The last bone of a robotic finger is folded by a link, and it is the part that people push and knock. Take the end joint as origin, x toward the tip and y toward the back of the hand.

1. The tip reaches x 28.
2. The joint is a 5 mm post fixed in this part, with a 90° countersunk head 6.6 mm across.
3. The link's 3 mm post is at (-7, 4.5), with a 4 mm countersunk head on the other face.
4. The neighbouring bone carries a stop, 3.8 mm across, at (-11.5, 0) when the finger is straight. In the open pose, bent 3°, this part must be 1 to 2 mm clear of it, and must land on it when pushed further back.
5. It survives 10 N at the tip, backward or sideways; the stop then presses with about 100 N.
6. People touch it. 2,000 a year.

I lay three rounds on the points that matter and draw the outline tight round them: 5.5 mm radius at the joint, 4.5 mm at the tip and 3.5 mm at the link's post. The result has no sharp corner to catch a hand. It is 4 mm acrylic, laser cut, with both post seats reamed and countersunk.

The link's lug doubles as the striking face for the stop. In the open pose its centre is 6.8 mm from the stop's, so the gap is 6.8 - 3.5 - 1.9 = 1.4 mm.

A sideways 10 N gives 280 N mm at the joint. About 7.7 mm of plate is left beside the bore: 280/(7.7 x 4²/6) = 14 MPa, a little more at the countersink.

The backward push is worse, since the stop's 100 N lands on the lug. I estimate near 50 MPa there, so the acrylic may craze, and this needs a test. A free 3 mm hole goes through the tip's end.

CAD program (build123d, mm):

```python
"""Fingertip."""

import cmath
import math
from collections import namedtuple
from build123d import *

SEGMENT_T = 4               # thickness of the sheet
Linkage = namedtuple("Linkage", "first middle tip lever tail strut link rod open side")
FINGER = Linkage(41, 36, 28, (-6, 8.2), (-13.5, 2), 30.8, 33, 35, -10, 1)
LINK_END = (-7, 4.5)        # link pin on the tip, from the end joint
END_R = 5.5
TIP_R = 4.5
LUG_R = 3.5
SPARE_HOLE_D = 3
BORE_D = 5
EYE_D = 3
POST_HEAD, POST_LAND = {BORE_D: 6.6, EYE_D: 4}, 0.2
COUNTERSINK = {d: head + 2 * POST_LAND for d, head in POST_HEAD.items()}


def xy(z):
    return z.real, z.imag


def turn(degrees):
    return cmath.rect(1, math.radians(degrees))


def heading(z):
    return math.degrees(cmath.phase(z))


def face_of(bends):
    """A face from (start, middle, end) of each arc, with straight lines between them."""
    edges = []
    for (a, m, b), (after, _, _) in zip(bends, bends[1:] + bends[:1]):
        if abs(a - b) > 1e-6:
            edges.append(Edge.make_three_point_arc(xy(a), xy(m), xy(b)))
        if abs(b - after) > 1e-6:
            edges.append(Edge.make_line(xy(b), xy(after)))
    return Face(Wire(edges))


def round_discs(*discs):
    """The outline drawn tight round discs (x, y, r), anticlockwise; a negative r is a hollow."""
    ring = [(complex(x, y), r) for x, y, r in discs]
    normals = [turn(heading(q - p) - math.degrees(math.acos((r - s) / abs(q - p)))) for (p, r), (q, s) in zip(ring, ring[1:] + ring[:1])]
    bends = []
    for (p, r), n_in, n_out in zip(ring, normals[-1:] + normals, normals):
        sweep = heading(n_out / n_in) % 360 - (360 if r < 0 else 0)
        bends.append((p + r * n_in, p + r * n_in * turn(sweep / 2), p + r * n_out))
    return face_of(bends)


OVER = Rot(180, 0, 0)


def holes(d, *places):
    """Through holes in the plate that is being built."""
    with Locations(*places):
        Hole(d / 2, depth=2 * SEGMENT_T)


def sunk_holes(d, mouth, *places, top=False):
    """Reamed holes through a segment, countersunk in its underside or its top."""
    with Locations([Pos(*p, SEGMENT_T) if top else Pos(*p) * OVER for p in places]):
        CounterSinkHole(d / 2, mouth / 2, 2 * SEGMENT_T, 90)


def post_seats(d, *places, top=False):
    sunk_holes(d, COUNTERSINK[d], *places, top=top)


k = FINGER

with BuildPart() as segment:
    with BuildSketch():
        add(round_discs((0, 0, END_R), (k.tip - TIP_R, 0, TIP_R), (*LINK_END, LUG_R)))
    extrude(amount=SEGMENT_T)
    post_seats(BORE_D, (0, 0))
    post_seats(EYE_D, LINK_END, top=True)
    holes(SPARE_HOLE_D, (k.tip - TIP_R, 0))

result = segment.part
```
